Design the front half of a toy robot's left shoulder. With a rear half, which meets it on the vertical plane through the shoulder axis, it holds the upper arm and turns in the torso. Measure outward along the axis from the point where arm and shoulder axes cross.

The torso's wall lies between −16 and −14.2 mm and has a 13.85 mm hole. Inside, from −18.35 mm inward, a click wheel with a square bore, 11.6 mm across corners, must turn with the shoulder. The arm slants 22° outward going down. It is 15 mm wide and 19 mm deep, ends 4 mm above the datum, and has a raised band, 5 mm wide and 1.4 mm proud, centred 1 mm below it. Three fins on its outer face stand 2.4 mm proud, from 11 to 19 mm below the datum, and take up the middle 10.2 mm of its depth. Tapping screws, 2.3 × 8 mm, come from behind at (−6.5, 10) and (6, 12) mm, outward and up. A trim cap has a 2.6 mm peg on top, 3 mm outward. The arm's weight gives 45 mN m. 100,000 a year.

The piece is a shell, a bearing and a clamp in one, so it is moulded in ABS with 1.8 mm walls and opens along the shoulder's front-to-back line.

The dome is about 42 mm across. On its inner side a 13.6 mm stub runs in the torso's hole with 0.25 mm of play. Behind it a 17.4 mm flange keeps the arm from being pulled out, for it can't pass the hole. A square end, 11.4 mm across corners at its root, drives the click wheel. The stub is hollow, to keep its wall near 2 mm. So is the square end: solid, each half of it would be up to 4.7 mm thick, over twice the wall, and would sink or hold voids where it drives the wheel. A core from the seam leaves 2 mm at its faces and its end.

Inside, two ribs 5.3 mm apart take the arm's band and trap it when the halves close, so the arm needs no screw of its own. Two bosses with pilot holes take the screws and reach 1.2 mm into the rear half. Stretches of the rim have a 0.8 mm lip that keeps the seam in line. Half of the cap's peg hole lies in the seam.

The model, in CadQuery:

```python
"""Left dome front. The origin is the brief's datum; X points outward, Y up and Z forward from the seam."""

import math
import cadquery as cq

C = "curve"


def both(half):
    """A symmetric outline from its right half."""
    return (*half, *((-p[0], *p[1:]) for p in reversed(half) if p[0]))


def box(x0, y0, x1, y1):
    """A rectangle as an outline."""
    return (x0, y0), (x1, y0), (x1, y1), (x0, y1)


def polar(at, radius, angle):
    return at[0] + radius * math.cos(math.radians(angle)), at[1] + radius * math.sin(math.radians(angle))


WALL, RIB, DRAFT = 1.8, 1.4, 1.2
SEAT = 0.06
PILOT_D, BOSS_D = 1.8, 4.6
PEG_D, SPIGOT, SEAM_LIP = 2.6, 1.2, 0.8  # how far a screw boss and a wall's lip reach into the other half
RIB_ROOT = 0.5
SHOULDER_X = 56.5
SPLAY = 22
UPPER_ARM = 46
STUB_D = 13.6
FLANGE_D = 17.4
SQUARE = 11.4
SQUARE_WALL = 2  # between the square's faces and its core
FLANGE_X = 38.2
STOP_X = 32.6
DOME = ((0, -14), (15.5, -13.4), (19.8, -10.5, C), (20.5, -6.2), (21, -6), (22, 6, C), (16, 18, C), (5, 20.3), (0, 20.5))  # (radius, outward)
DOME_FACET, DOME_LIP = ((26, 3), (19, 2.5), (13.2, -5.5), (11, -17), (26, -17)), 19.1
DOME_LUG = (((12, 15.4), (19.5, 13.6), (21.2, 10.7), (12, 10.4)), ((12, 7.2), (23.1, 7.5), (23.6, 6.5), (22.6, 3.6), (12, 3.6)))  # over and under its groove
DOME_WAIST = ((12, 12), (19.5, 12), (22.5, 6.6), (12, 6.6))
DOME_SCREWS = ((-6.5, 10), (6, 12))
DOME_LIPS = ((0, 0), ((15, 70), (92, 124), (128, 150), (210, 232)))
ARM_W = 9.5
ARM_H = 7.5
ARM_TOP = 50
ARM_BAND = (42.5, 47.5)


def wire(points, spots):
    """The closed wire through spots, curved where the points are marked."""
    ends = [i for i, p in enumerate(points) if len(p) == 2] + [len(points)]
    runs = [[*spots, spots[0]][a:b + 1] for a, b in zip(ends, ends[1:])]
    return cq.Wire.assembleEdges([cq.Edge.makeLine(*run) if len(run) == 2 else cq.Edge.makeBezier(run) for run in runs])


def grown(points, by):
    """An outline moved outward all round."""
    flat = [cq.Vector(*p[:2], 0) for p in points]
    turn = math.copysign(1, sum(a.cross(b).z for a, b in zip(flat, flat[1:] + flat[:1])))
    normals = [(b - a).cross(cq.Vector(0, 0, turn)).normalized() for a, b in zip(flat, flat[1:] + flat[:1])]
    moved = [p + (m + n) * (by / (1 + m.dot(n))) for p, m, n in zip(flat, normals[-1:] + normals, normals)]
    return tuple((q.x, q.y, *p[2:]) for p, q in zip(points, moved))


def stack(*levels):
    """A ruled loft through outlines, each given as (h, outline)."""
    return cq.Solid.makeLoft([wire(points, [cq.Vector(*p[:2], h) for p in points]) for h, points in levels], True)


def lean(height, draft=DRAFT):
    return abs(height) * math.tan(math.radians(draft))


def prism(points, h0, h1, draft=DRAFT, true_at=None):
    """An outline drawn from h0 to h1, narrowing by the draft (widening, if that is negative)."""
    at = h0 if true_at is None else true_at
    return stack((h0, grown(points, lean(at - h0, draft))), (h1, grown(points, -lean(h1 - at, draft))))


def block(points, h, bevel, base=-1, draft=2):
    """A drafted prism with a bevelled top edge."""
    return stack((base, grown(points, lean(base, draft))), (h - bevel, grown(points, -lean(h - bevel, draft))), (h, grown(points, -lean(h, draft) - bevel)))


def turned(points, axis="Z", at=(0, 0)):
    """An outline (radius, along) revolved about an axis through at."""
    spot = {"X": lambda r, a: (a, 0, -r), "Y": lambda r, a: (0, a, -r), "Z": lambda r, a: (r, 0, a)}[axis]
    section = cq.Face.makeFromWires(wire(points, [cq.Vector(*spot(*p[:2])) for p in points]))
    direction = {"X": cq.Vector(1, 0, 0), "Y": cq.Vector(0, 1, 0), "Z": cq.Vector(0, 0, 1)}[axis]
    return cq.Solid.revolve(section, 360.0, cq.Vector(0, 0, 0), direction).translate(cq.Vector(*at, 0))


def boss(at, foot=0):
    """A screw boss that reaches from the wall down to foot."""
    height = 50 - foot
    return cq.Solid.makeCone(BOSS_D / 2, BOSS_D / 2 + lean(height, 0.55), height, cq.Vector(*at, foot), cq.Vector(0, 0, 1))


def pilot(at, top, foot=0):
    """Its hole, cored on toward the wall, with a lead-in."""
    end = min(top, foot + 16)
    return turned(((0, foot - 1), (PILOT_D / 2 + 0.3, foot - 1), (PILOT_D / 2 + 0.3, foot), (PILOT_D / 2, foot + 0.5), (PILOT_D / 2 - lean(end - foot, 0.55), end), (0, end)), at=at)


def rib(points, foot=0):
    """A rib that reaches from the wall down to foot."""
    return prism(points, foot, 50, -0.6)


def spigot(at, d, root, tip, lead=0.3):
    """A pin with a chamfered tip, d across behind the chamfer."""
    r, neck = d / 2, tip - math.copysign(lead, tip - root)
    return turned(((0, root), (r, root), (r, neck), (r - lead, tip), (0, tip)), at=at)


def seam_lips(outside, hollow, centre, stretches):
    """A stepped seam: the inner half of the wall stands up as a lip.
    It runs along each stretch, given as two angles about a centre."""
    middle = cq.Vector(*centre, 0)

    def reach(solid, angle):
        ray = cq.Edge.makeLine(middle, cq.Vector(*polar(centre, 60, angle), 0))
        return max((cq.Vector(*v.toTuple()) - middle).Length for v in ray.intersect(solid).Vertices())

    def band(angles, *levels):
        """Each level: h, and the band's two edges in shares of the wall, from outside."""
        walls, wires = [(angle, reach(outside, angle), reach(hollow, angle)) for angle in angles], []
        for h, *shares in levels:
            a, b = ([cq.Vector(*polar(centre, far + share * (near - far), angle), h) for angle, far, near in walls] for share in shares)
            wires.append(cq.Wire.assembleEdges([cq.Edge.makeSpline(a), cq.Edge.makeLine(a[-1], b[-1]), cq.Edge.makeSpline(b[::-1]), cq.Edge.makeLine(b[0], a[0])]))
        return cq.Solid.makeLoft(wires, True)

    return [band([first + (last - first) * k / 12 for k in range(13)], (0, 0.6, 0.97), (-SEAM_LIP, 0.68, 0.95))
            for first, last in stretches]


def cross_hole(d, axis, start, end, at):
    """A round seat that lies in the seam."""
    return turned(((0, start), (d / 2, start), (d / 2, end), (0, end)), axis, at)


def diamond(across):
    return (across / 2, 0), (0, across / 2), (-across / 2, 0), (0, -across / 2)


SMOOTH_DOME = (*DOME[:3], (20.7, -6.1), *DOME[5:])


def inside(profile, wall):
    """A profile for turning, moved inward by a wall."""
    return tuple((round(p[0], 6), *p[1:]) for p in grown(both(profile), -wall)[:len(profile)])


def along_arm(points):
    """An outline (across the upper arm, up from the elbow) in the dome's plane."""
    return tuple(polar(polar((0, 0), UPPER_ARM - s, SPLAY - 90), t, SPLAY) for t, s in points)


def dome():
    """Half of a shoulder dome, with its half of the stub, flange and square that turn in the torso."""
    flange, end = FLANGE_X - SHOULDER_X, STOP_X - 1 - SHOULDER_X
    deep = SQUARE / 2 - SQUARE_WALL * math.sqrt(2)
    core = lambda h: (h, box(end + SQUARE_WALL + 0.02 * h, h - deep, flange - 0.02 * h, deep - h))

    part = cq.Workplane(obj=turned(DOME, "X"))
    for points in DOME_LUG:
        part = part.union(block(points, 6, 0.8))
    part = (
        part.union(block(DOME_WAIST, 5.2, 0.8))
        .cut(prism(DOME_FACET, -2, 25, -DRAFT, 0))
        .cut(prism(along_arm(box(-15, 15, 15, UPPER_ARM - DOME_LIP)), -2, 15, -4, 0))
    )

    # Stub, flange and square
    stub = turned(((0, flange), (FLANGE_D / 2, flange + 0.35), (FLANGE_D / 2, flange + 1.52), (STUB_D / 2, flange + 1.6), (STUB_D / 2, DOME[0][1] + 1), (0, DOME[0][1] + 1)), "X")
    square = cq.Solid.makeLoft(
        [cq.Wire.makePolygon([cq.Vector(x + h * 0.02, y, h) for y, h in diamond(across)], close=True)
         for x, across in ((end, SQUARE - 0.2), (flange + 0.5, SQUARE))], True)
    part = part.union(stub).union(square)

    # The room inside, with ribs rounded where they meet the wall
    ribs = [rib(along_arm(box(-18, s, 22, s + RIB))) for s in (ARM_BAND[0] - RIB - 0.15, ARM_BAND[1] + 0.15)]
    room = cq.Workplane(obj=turned(inside(SMOOTH_DOME, WALL), "X")).union(
        turned(((0, flange + 1.8), (STUB_D / 2 - 2.2, flange + 2), (STUB_D / 2 - 2.2, 0), (0, 0)), "X"))
    for each in ribs:
        room = room.cut(each)

    def rib_root(edge):
        """Whether an edge lies over the seam and along a rib."""
        spot = edge.positionAt(0.5)
        return spot.z > 0.01 and min(cq.Vertex.makeVertex(*spot.toTuple()).distance(each) for each in ribs) < 0.005

    room = room.edges().filter(rib_root).fillet(RIB_ROOT)
    room = room.cut(prism(grown(DOME_FACET, WALL), -3, 25, -DRAFT, 0))
    for at in DOME_SCREWS:
        room = room.cut(boss(at))

    part = (
        part.cut(room)
        .intersect(cq.Workplane("XY").box(100, 100, 50, centered=(True, True, False)))
        .cut(prism(along_arm(box(-ARM_H - 0.05, 15, ARM_H + 0.05, ARM_TOP + 0.3)), -1, ARM_W + 0.05, DRAFT, ARM_W))
        .cut(prism(along_arm(box(ARM_H - 1, 15, ARM_H + 3.5, 36)), -1, 5.6, 0.6))
        .cut(cross_hole(PEG_D + 2 * SEAT, "Y", 17, 23, (3, 0)))
        # The square is cored from the seam, with a narrow flat along the core's ridge
        .cut(stack(core(-1), core(deep - 0.25)))
    )

    # Each boss goes on over the seam as a spigot
    for at in DOME_SCREWS:
        part = part.union(spigot(at, BOSS_D, 0, -SPIGOT)).cut(pilot(at, 12, -SPIGOT))
    for lip in seam_lips(turned(SMOOTH_DOME, "X"), turned(inside(SMOOTH_DOME, WALL), "X"), *DOME_LIPS):
        part = part.union(lip)
    return part


result = dome()
```
